A guide rail 20 mm wide and 1090 mm long has to lie straight on top of a welded steel tube whose upper face is flat over 42 mm and whose wall is 6 mm thick, with the rail's foot 4 mm above the tube. The rail takes M5 screws every 60 mm, the first 35 mm from its end, and the blocks on it are 44 mm wide and pass 4.6 mm above its foot. A robot's arm rides on these blocks; each can lift with 1.5 kN and, when the machine runs into an end stop, push sideways with about 2.5 kN. Two are needed for each machine, 240 a year.

A hollow section is neither flat nor straight enough for a profile rail, and welding bends it further. So a flat bar of S235, 30 x 6 mm, is sawn to 1090 mm and welded to the tube. Only then is it milled and tapped.

Milling takes off 2 mm and leaves a seat 4 mm thick, with a shoulder along one side. The rail is pushed against this shoulder, which sets it straight and takes sideways blows toward it; the other way, the clamping force of the screws has to hold the rail. The shoulder is 7 mm wide and 2 mm high, so the blocks pass 2.6 mm above it.

The bar sits within the tube's 42 mm flat, with 4 and 8 mm left beside it for the weld.

Eighteen M5 threads follow the rail's pitch. They go through the seat and on into the tube's wall, 10 mm in all. Even if one screw took a block's whole 1.5 kN, its stress would rise by only about 106 N/mm2.

The part in build123d (millimetres):

```python
"""Crosswise pad."""

import math
from build123d import *

X, Y, Z = Vector(1, 0, 0), Vector(0, 1, 0), Vector(0, 0, 1)
CUT = Mode.SUBTRACT
RAIL_PITCH = 60
GUIDE = {25: dict(wide=23, high=18, seat=10, screw=6, top=33, under=7, block=(84, 48), holes=(35, 35)),
         20: dict(wide=20, high=17.5, seat=9, screw=5, top=30, under=4.6, block=(77.5, 44), holes=(36, 32))}
RAIL_PADS = {25: dict(wide=32, thick=10, seat=7, shoulder=6), 20: dict(wide=30, thick=6, seat=4, shoulder=7)}  # flat bars under the rails, by the rail's size
CROSS_RAIL_L = 1090


def aim(at, way, across=None):
    """A place at `at` with its z along `way` and its x along `across`."""
    return Location(Plane(Vector(at), x_dir=across, z_dir=way))


def slab(x0, x1, y0, y1, z0, z1, mode=Mode.ADD):
    with Locations(((x0 + x1) / 2, (y0 + y1) / 2, (z0 + z1) / 2)):
        Box(abs(x1 - x0), abs(y1 - y0), abs(z1 - z0), mode=mode)


def rods(points, way, d, length, mode=Mode.ADD):
    with Locations(*[aim(p, way) for p in points]):
        Cylinder(d / 2, length, align=(Align.CENTER, Align.CENTER, Align.MIN), mode=mode)


def holes(points, way, d, depth):
    rods(points, way, d, depth, CUT)


def outline(corners, plane=Plane.XY):
    """A sketch through corners (u, v) or (u, v, radius)."""
    with BuildSketch(plane) as sketch:
        turn = sum(a[0] * b[1] - b[0] * a[1] for a, b in zip(corners, corners[1:] + corners[:1]))
        Polygon(*[c[:2] for c in corners[:: 1 if turn > 0 else -1]], align=None)
        for corner in corners:
            if len(corner) > 2 and corner[2]:
                fillet(sketch.vertices().sort_by_distance((*corner[:2], 0))[0], corner[2])
    return sketch.sketch


def rounded(u0, u1, v0, v1, r=0):
    return [(u0, v0, r), (u1, v0, r), (u1, v1, r), (u0, v1, r)]


def prism(axis, start, end, corners, mode=Mode.ADD):
    """An outline in (y, z), (x, z) or (x, y), extruded along x, y or z."""
    plane, way = {"x": (Plane.YZ.offset(start), X), "y": (Plane.XZ.offset(-start), Y), "z": (Plane.XY.offset(start), Z)}[axis]
    extrude(outline(corners, plane), amount=abs(end - start), dir=way * math.copysign(1, end - start), mode=mode)


def rail_holes(start, length):
    count = int((length - 30) // RAIL_PITCH) + 1
    return [start + (length - (count - 1) * RAIL_PITCH) / 2 + k * RAIL_PITCH for k in range(count)]


def rail_seat(size, length):
    """What is milled off a pad, in plan: it leaves the rail's seat, and a shoulder that lines the rail up."""
    return rounded(-20, length + 20, -RAIL_PADS[size]["wide"], GUIDE[size]["wide"] / 2, 9)


size = 20
length = CROSS_RAIL_L

pad, half = RAIL_PADS[size], GUIDE[size]["wide"] / 2
with BuildPart() as part:  # milled and tapped after welding
    slab(0, length, half + pad["shoulder"] - pad["wide"], half + pad["shoulder"], 0, pad["thick"])
    prism("z", pad["seat"], pad["thick"], rail_seat(size, length), CUT)
    holes([(x, 0, 0) for x in rail_holes(0, length)], Z, GUIDE[size]["screw"], pad["seat"])

result = part.part
```
